The drive pinion of a heavy tilting table needs a support at its free end. This piece closes the welded hood round the pinion and holds that support. Datum: the pinion's axis.

- Sits on the hood's end: a part ring, 244 inside and 320 mm outside, open toward the table's axis
- Takes a bearing cap with a 185 mm spigot, 30 mm long, and a 228 mm flange, held by four M8 on 210 mm at 45°
- Must be in line with the gearbox's 240 mm seat at the hood's other end
- Radial load up to 80 kN, mostly across the line to the table's axis
- That axis is 924 mm away; a cheek swings round it with a radius of 768 mm, level with this piece
- Welding hall, with dust
- Eight needed a year

A 30 mm plate matches the length of the cap's spigot, and 80 kN on 185 × 30 mm presses with only 14 MPa, so S235 will do. It also welds readily to the hood.

The blank is a flame-cut ring of 320 mm, like the hood, with a 179 mm hole. A full ring would reach within 764 mm of the table's axis and touch the cheek, which swings at 768. So it is cut flat 115 mm from the pinion's axis, which leaves 41 mm of clearance and 22 mm of steel beside the bore.

Welding would spoil a finished bore. The 185 mm hole is therefore ground after welding and stress relief, in line with the gearbox's seat, so that the pinion bears on its whole width. The four M8 threads, 16 mm deep, are cut then too.

CAD program (build123d, mm):

```python
"""Hood end. Bored in line with the gearbox's seat, so that the pinion lies between two bearings and bears on its whole width."""

import math
from collections import namedtuple
from build123d import *

def sin(angle):
    return math.sin(math.radians(angle))


def cos(angle):
    return math.cos(math.radians(angle))


def face(way, level=0):
    """The plane at that coordinate, looking along way ("+X" to "-Z")."""
    axis = "XYZ".index(way[1])
    normal = [(way[0] == "+") * 2 - 1 if k == axis else 0 for k in range(3)]
    return Plane([level * (k == axis) for k in range(3)], x_dir=(0, 1, 0) if axis == 0 else (1, 0, 0), z_dir=normal)


def on(way, level, points=((0, 0),)):
    """Places on a face; each point gives the two other coordinates in the order x, y, z."""
    plane, axis = face(way), "XYZ".index(way[1])
    return [Plane((*p[:axis], level, *p[axis:]), x_dir=plane.x_dir, z_dir=plane.z_dir).location for p in points]


def at(way, level=0, u=0, v=0):
    return on(way, level, [(u, v)])[0]


def circle(pcd, count, start=0, centre=(0, 0)):
    """A bolt circle; count may be a list of angles."""
    angles = [start + k * 360 / count for k in range(count)] if isinstance(count, int) else count
    return [(centre[0] + pcd / 2 * cos(a), centre[1] + pcd / 2 * sin(a)) for a in angles]


STOCK = 3
HOOD_D = 320
HOOD_T = 30
HOOD_BORE = 185
HOOD_SCREWS = circle(210, 4, 45)
PITCH = {3: 0.5, 4: 0.7, 5: 0.8, 6: 1, 8: 1.25, 10: 1.5, 12: 1.75, 16: 2, 20: 2.5, 24: 3}
Cut = namedtuple("Cut", "kind places d depth more")


def rounded_path(points, radii, closed):
    """Straights through the points, with an arc at each corner that has a radius."""
    points, stops = [Vector(p) for p in points], []
    for k, (here, radius) in enumerate(zip(points, radii)):
        if not radius:
            stops.append([here])
            continue
        back, ahead = (points[k - 1] - here).normalized(), (points[(k + 1) % len(points)] - here).normalized()
        half = math.acos(back.dot(ahead)) / 2
        middle = here + (back + ahead).normalized() * (radius / math.sin(half) - radius)
        stops.append([here + back * (radius / math.tan(half)), middle, here + ahead * (radius / math.tan(half))])
    edges = []
    for k, stop in enumerate(stops):
        if len(stop) == 3:
            edges.append(Edge.make_three_point_arc(*stop))
        following = stops[(k + 1) % len(stops)][0]
        if (closed or k < len(stops) - 1) and (following - stop[-1]).length > 1e-6:
            edges.append(Edge.make_line(stop[-1], following))
    return Wire(edges)


def outline(way, level, points, inset=0):
    """A face inside the corners (u, v) or (u, v, radius), drawn in by inset all round."""
    flat = [Vector(p[0], p[1]) for p in points]
    sense = math.copysign(1, sum(a.cross(b).Z for a, b in zip(flat, flat[1:] + flat[:1])))
    moved, radii = [], []
    for k, here in enumerate(flat):
        a, b = (here - flat[k - 1]).normalized(), (flat[(k + 1) % len(flat)] - here).normalized()
        spot = here + Vector(-a.Y - b.Y, a.X + b.X) * (sense * inset / (1 + a.dot(b)))
        moved.append((spot.X, spot.Y))
        radii.append(max(points[k][2] - inset * sense * math.copysign(1, a.cross(b).Z), 0.5) if len(points[k]) > 2 else 0)
    return Face(rounded_path([place.position for place in on(way, level, moved)], radii, True))


def oblong(u0, u1, v0, v1, *radius):
    return [(u0, v0, *radius), (u1, v0, *radius), (u1, v1, *radius), (u0, v1, *radius)]


def slab(axis, start, end, points, mode=Mode.ADD):
    """The outline extruded along an axis between two levels."""
    extrude(outline("+" + axis, start, points), amount=end - start, dir=face("+" + axis).z_dir, mode=mode)


def block(x0, x1, y0, y1, z0, z1, mode=Mode.ADD):
    slab("Z", z0, z1, oblong(x0, x1, y0, y1), mode)


def spun(profile, places=(Location(),), mode=Mode.ADD):
    """A profile of (diameter, z) revolved about the z axis of each place."""
    solid = Solid.revolve(Face(Wire.make_polygon([(d / 2, 0, z) for d, z in profile])), 360, Axis.Z)
    add([solid.moved(place) for place in places], mode=mode)


def ring(bore, d, z0, z1):
    return [(bore, z0), (d, z0), (d, z1), (bore, z1)]


def keep_blank(piece):
    if not hasattr(piece, "cuts"):
        piece.blank, piece.cuts = piece.part, []


def noted(piece, *cut):
    """Keeps the blank as it comes to the machine, and the list of what is cut from it."""
    keep_blank(piece)
    piece.cuts.append(Cut(*cut))


def tap(piece, places, d, depth):
    """A thread at its major diameter, over a core hole that is three pitches deeper."""
    noted(piece, "tap", places, d, depth, None)
    core, floor = d - PITCH[d], -depth - 3 * PITCH[d]
    spun([(0, 0), (d, 0), (d, -depth), (core, -depth), (core, floor), (0, floor - 0.18 * core)], places, Mode.SUBTRACT)


def ground_bore(piece, place, d, depth):
    """A hole that is ground to size after welding or hardening."""
    noted(piece, "bore", [place], d, depth, None)
    spun(ring(0, d, -depth, 0), [place], Mode.SUBTRACT)


def done(piece, **stock):
    """The finished shape, which carries its blank, its cuts and the sizes of its stock."""
    part = piece.part
    part.blank, part.cuts, part.stock = getattr(piece, "blank", None), getattr(piece, "cuts", []), stock
    return part


with BuildPart() as end:
    spun(ring(HOOD_BORE - 2 * STOCK, HOOD_D, 0, HOOD_T))
    block(-HOOD_D, HOOD_D, -HOOD_D, -115, 0, HOOD_T, Mode.SUBTRACT)
    ground_bore(end, at("+Z", HOOD_T), HOOD_BORE, HOOD_T + 1)
    tap(end, on("+Z", HOOD_T, HOOD_SCREWS), 8, 16)

result = done(end)
```
